- A water tank slides into a machine's cabinet from the rear; one of these carries and guides each of its two lower side edges.
- Tank: 220 wide, 300 long, about 15.5 kg full with its pump. It wants 2 mm of play on each side.
- Datum: the face of a cross stop at the front. The tank stands from 2 to 302 behind it.
- Support from below, all at one height: a bearer from 187 to 227, and the frame's rear rail from 335.5 to 375.5. Nothing supports the front. The runner is welded to bearer, rail and stop; the stop hangs on it.
- Beside the tank 30 mm are free.
- Tanks are pulled out often, by wet hands. Water will drip here.
- 800 needed a year, for two tanks in each machine.

An angle does both jobs: its flat leg carries the tank and its upright leg guides it. It is folded from 1.5 mm DC01 after laser cutting, and 370 long, so it starts at the stop and ends on the rear rail. Once welded in, it is painted with the cabinet against the dripping water.

The flat leg is 25 wide. Less the play and the upright, 21.5 mm lie under the tank. The upright is 20 high, enough to steer by.

The front 187 mm hang free. Half a tank weighs 76 N, of which 47 N rest on that length, at about 92 mm: 4.3 N·m. The angle's section modulus is about 160 mm³, giving 27 MPa. A flat strip of the same width would have only 9 mm³ and reach over 450 MPa, so the upright is also what holds the tank up. The full tank's middle lies 35 mm ahead of the bearer, so the welds keep the angle from tipping.

Cut edges are broken by 0.3 for the hands and the plastic tank. That alone would leave the four free corners of the legs square and sharp, and the upright's stands at the rear opening, where wet hands reach in. So all four are rounded to 5 mm in the laser-cut blank: either end can be the rear one, as the runner is turned round for the tank's other side. At the stop, 20 mm of the flat leg and 15 mm of the upright are left to weld.

The part in CadQuery (millimetres):

```python
"""Tank runner."""

import cadquery as cq

SKIN = 1.5  # thickness of the sheet
EDGE_BREAK = 0.3  # on cut edges that a hand meets
RUNNER_L = 370
RUNNER_FLAT = 25
RUNNER_UP = 20
RUNNER_R = 5  # free corners of both legs, which wet hands meet


def runner(length, edge):
    """An angle along y; its heel lies at the origin and its flat leg toward +x.

    The origin is midway along it. The stop's face is at the end y = -length / 2, or at the other end for the runner that is turned round to the tank's other side.
    """
    bend = 2 * SKIN  # outer radius; the inner one is SKIN
    angle = (
        cq.Workplane("XZ")
        .moveTo(0, RUNNER_UP)
        .lineTo(0, bend)
        .tangentArcPoint((bend, 0), relative=False)
        .lineTo(RUNNER_FLAT, 0)
        .lineTo(RUNNER_FLAT, SKIN)
        .lineTo(bend, SKIN)
        .tangentArcPoint((SKIN, bend), relative=False)
        .lineTo(SKIN, RUNNER_UP)
        .close()
        .extrude(length / 2, both=True)
        .edges("(|X and >Z) or (|Z and >X)")  # the short edges across the sheet
        .fillet(RUNNER_R)
    )
    if edge:  # size 0 leaves it as the laser cuts it
        # leaves out the short edges across the sheet, and the full-length lines where the bend meets the legs
        angle = angle.edges().filter(lambda e: SKIN + 0.01 < e.Length() < length - 0.01).chamfer(edge)
    return angle


def make_tank_runner(edge=EDGE_BREAK):
    return runner(RUNNER_L, edge)


result = make_tank_runner()
```
